Air pumped from two load locks leaves a machine's rear panel through a KF40 port and has to reach the site's KF40 pump line at the floor. With the datum at the centre of the port's face, y pointing away from the panel, the pipe's lower flange must end at (-369, 483, -450) mm, facing down, a 3.9 mm centring ring lies in the port joint, and each end of the pipe gets a weld flange 20 mm long and 40 mm across its neck, whose clamp needs room for fingers. Another pump pipe, 50 mm in diameter, crosses 126 mm above the port's level and comes down at (-455, 490), and a door in the panel, hinged upright at (-676, -38), sweeps a radius of 541 mm at the port's level; the pipe sees vacuum inside and room air outside, and 60 are needed a year.

A pump pipe should be short, wide and free of pockets. I bend it in one piece from 304L tube, 40 x 2 mm, which matches the flange necks and keeps a 36 mm bore.

- **Route:** out from the panel to y = 135 mm, then aslant to a point above the floor flange, then straight down. A square route also needs two bends, but its level part would measure 852 mm instead of 642 mm.
- **Bends:** one of about 47° and one of 90°, both with 80 mm centre-line radius, twice the diameter, so one set of bending tools serves.
- **Straight ends:** about 77 mm remain behind the port's flange, which leaves room for the clamp and the weld.
- **Clearance:** the slanting part stays level, 81 mm below the other pipe's wall. Its centre line runs 589 mm from the door's hinge, so the door's edge passes the pipe by 28 mm; an earlier first bend would narrow that, by about 2 mm for every 10 mm. The two pipes come closest where they go down side by side, 86 mm between centres and 41 mm between walls. Their floor flanges, 55 and 75 mm across, leave 21 mm, too little for fingers between two clamps, so both clamps go on with the screw away from the panel and the hinge towards it. Screw and hinge stand 16 mm beyond a flange's rim and would foul the other clamp if they lay between the pipes; the clamps' plain sides leave 7 mm there. That is tight, so both clamps are to be tried together on the first machine.

The flanges are welded to the two cut ends.

The part in CadQuery (millimetres):

```python
"""Lock foreline."""

import cadquery as cq

KF_WEB = 3.9
KF_LENGTH = 20
PIPE_WALL = 2
PIPE_BEND = {25: 50, 40: 80, 50: 100}
FRAME_BACK = 1430
LOCK_PORT = (335, 450)
PORT_Y = FRAME_BACK + 45
FORELINE_DROPS = ((-120, 1965), (-34, 1958))
FORELINE_TURNS = (1860, 1610)


def pipe(corners, d, wall, radius):
    path = cq.Wire.makePolygon([cq.Vector(*c) for c in corners]).fillet(radius)
    start = cq.Plane(origin=corners[0], normal=cq.Vector(*corners[1]) - cq.Vector(*corners[0]))
    return cq.Workplane(start).circle(d / 2).circle(d / 2 - wall).sweep(path)


turn, (x, y) = FORELINE_TURNS[1], FORELINE_DROPS[1]
LOCK_FORELINE_WAY = [
    (0, KF_WEB + KF_LENGTH, 0),
    (0, turn - PORT_Y, 0),
    (x - LOCK_PORT[0], y - PORT_Y, 0),
    (x - LOCK_PORT[0], y - PORT_Y, KF_LENGTH - LOCK_PORT[1]),
]

result = pipe(LOCK_FORELINE_WAY, 40, PIPE_WALL, PIPE_BEND[40])
```
